The left wall of a heated chamber, 424 mm long and 74.5 mm high, runs at up to 55 °C and should lose little heat to the air inside the instrument, at about 30 °C. Design its insulation, 400 a year. Besides three screw heads 1.7 mm high, two things already stand on the wall's outer face when it goes on, measured from the lower front corner: a 35 mm square motor centred 95 mm along and 20.3 mm up, and a sensor with a 13 mm hexagon nut centred 409 mm along and 39.7 mm up.

Foam 8 mm thick over the whole wall gives way to the low screw heads and passes about 0.15 W/K (0.04 W/mK x 0.030 m² / 0.008 m), or under 4 W at 25 K. It is a flat outline, so a steel-rule die cuts it from sheet in one stroke, and it is glued on.

Both cut-outs are notches open to an edge. Closed holes would leave strips of foam only 1.3 mm wide below the motor and 6 mm behind the sensor, which would tear. The motor's notch is 38 mm wide and opens downward, with 1.5 mm on each side. The sensor's is 18 mm high and opens to the rear, which clears the corners of the nut by 1.5 mm.

CAD program (build123d, mm):

```python
"""Left lagging. x runs to the rear and y up; the wall's lower front corner is at x = -200, y = 148, and the face at z = 8 is glued to the wall."""

from build123d import *

PLATE = 6.35
SHEET = 1.52
BREAK_T = 8
FOAM_T = 8
CARRIER_TOP = 200
GUIDE_H = 13
SCREW_Z = 7
BEAM_END = 190
X_SCREW_Y = -105
BENCH_Z = 232
CHAMBER_FRONT = -200
CHAMBER_REAR = 224
ROOF_Z = BENCH_Z - BREAK_T - SHEET
CARRIER_Z = CARRIER_TOP - PLATE
BEAM_TOP = CARRIER_Z - GUIDE_H
DECK_TOP = BEAM_TOP - PLATE - GUIDE_H
WALL_Z = 148
CUT = Mode.SUBTRACT


def rect(x0, x1, y0, y1, r=0, mode=Mode.ADD):
    with Locations(((x0 + x1) / 2, (y0 + y1) / 2)):
        RectangleRounded(x1 - x0, y1 - y0, r, mode=mode) if r else Rectangle(x1 - x0, y1 - y0, mode=mode)


with BuildPart() as part:
    with BuildSketch():
        rect(CHAMBER_FRONT, CHAMBER_REAR, WALL_Z, ROOF_Z)
        rect(X_SCREW_Y - 19, X_SCREW_Y + 19, WALL_Z, DECK_TOP + SCREW_Z + 19, mode=CUT)
        rect(BEAM_END + 10, CHAMBER_REAR, BEAM_TOP + SCREW_Z - 9, BEAM_TOP + SCREW_Z + 9, mode=CUT)
    extrude(amount=FOAM_T)

result = part.part
```
